Needed: the driving gear on the swivel motor of an 80 kg handling arm. The motor hangs shaft down, and distances count from its flange.
- Shaft: 28 mm, from a collar at 10 to its end at 55, with an 8 x 7 x 32 key standing 3 mm proud and an M8 thread 20 deep in the end.
- Driven gear: module 2, 96 teeth, 20° pressure angle, 18 mm wide, from 84 to 102, on an axis 118 mm away.
- It goes in with the motor, through a hollow 68 mm across.
- Torque 15 N m steady, 37.5 N m peak, in both directions; up to 4,310 rpm.
- It must not work loose under reversing loads.

The centre distance fixes the teeth: 2 × 118 / 2 - 96 = 22. At peak the tooth force is 37.5 / 0.022 = 1,700 N, about 145 MPa at the root over an 18 mm face. The pitch line runs at 10 m/s, so I case-harden 16MnCr5 and have the teeth ground.

The difficulty is reach. The shaft ends at 55 but the gear starts at 84, so the piece is a long sleeve: a 46 mm hub over the shaft, a 36 mm neck, then teeth from 82 to 104, which overlap the gear by 2 mm each way. The neck lies below the 39 mm root circle, but the hub stands 3.5 mm above it, 16 mm behind the teeth. A tool that cuts to the root may therefore be (16² + 3.5²) / 3.5 = 76 mm across at most. A 63 mm hob runs out freely; a threaded grinding wheel of 200 mm or more would strike the hub, so the teeth are profile-ground with a wheel of no more than 75 mm.

The keyway is slotted into a 35.6 mm relief beyond the shaft seat. A long M8 screw passes through the neck, with its head sunk in the toothed end, and pulls the hub against the motor's collar. The key carries the torque, and the screw keeps the pinion from creeping.

CAD program (CadQuery, mm):

```python
"""Swivel pinion."""

import math
import cadquery as cq

LEAD_IN = 0.5
PRESSURE_ANGLE = 20
BACKLASH = 0.12

# medium servo
COLLAR, SHAFT = 10, 28
KEY_WIDTH, KEY_HEIGHT, KEY_SUNK = 8, 7, 4  # DIN 6885

# swivel pinion
MODULE, TEETH, START, END = 2, 22, 82, 104


def polar(radius, angle):
    return radius * math.cos(math.radians(angle)), radius * math.sin(math.radians(angle))


def stepped(start, steps, side):
    """Corners (radius, z) along a turned outside (side 1) or bore (-1), with a lead-in on each open edge."""
    radii = [d / 2 for d, _ in steps]
    ends = [start, *(z for _, z in steps)]
    points = []
    for k, r in enumerate(radii):
        for neighbour, z, way in ((k - 1, ends[k], 1), (k + 1, ends[k + 1], -1)):
            is_open = not 0 <= neighbour < len(radii) or side * (r - radii[neighbour]) > 1.5 * LEAD_IN
            points += [(r - side * LEAD_IN, z), (r, z + way * LEAD_IN)][::way] if is_open else [(r, z)]
    return points


def half_tooth(module, teeth, radius, play=BACKLASH):
    """Half the angle that an involute tooth takes up at a radius."""
    pitch, angle = module * teeth / 2, math.radians(PRESSURE_ANGLE)
    here = math.acos(min(1, pitch * math.cos(angle) / radius))
    return math.degrees(math.pi / (2 * teeth) - play / (2 * pitch) + (math.tan(angle) - angle) - (math.tan(here) - here))


def tooth_gap(module, teeth, start, end):
    """One gap between a spur gear's teeth, lying on +x."""
    pitch = module * teeth / 2
    root, tip = pitch - 1.25 * module, pitch + 1.2 * module
    low = max(root, pitch * math.cos(math.radians(PRESSURE_ANGLE)))
    a_low, a_mid, a_tip = (180 / teeth - half_tooth(module, teeth, r) for r in (low, (low + tip) / 2, tip))
    return (
        cq.Workplane("XY", origin=(0, 0, start))
        .moveTo(*polar(root, -a_low))
        .lineTo(*polar(low, -a_low))
        .threePointArc(polar((low + tip) / 2, -a_mid), polar(tip, -a_tip))
        .lineTo(*polar(tip, a_tip))
        .threePointArc(polar((low + tip) / 2, a_mid), polar(low, a_low))
        .lineTo(*polar(root, a_low))
        .close()
        .extrude(end - start)
    )


tip_d = MODULE * (TEETH + 2)
outside = stepped(COLLAR, [(46, 66), (36, START), (tip_d, END)], 1)
bore = stepped(COLLAR, [(SHAFT, 50), (35.6, 56), (25, 59), (9, 94), (14, END)], -1)

piece = cq.Workplane("XZ").polyline(outside + bore[::-1]).close().revolve(360, (0, 0, 0), (0, 1, 0))

# The slot in the hub, toward +x
keyway_top = SHAFT / 2 + KEY_HEIGHT - KEY_SUNK + 0.3
keyway = (
    cq.Workplane("XY", origin=(0, 0, COLLAR))
    .box(keyway_top, KEY_WIDTH, 51 - COLLAR, centered=(False, True, False))
)
piece = piece.cut(keyway)

# The gaps between the teeth; a tooth stands on +x
gap = tooth_gap(MODULE, TEETH, START, END)
for k in range(TEETH):
    piece = piece.cut(gap.rotate((0, 0, 0), (0, 0, 1), (k + 0.5) * 360 / TEETH))

result = piece
```
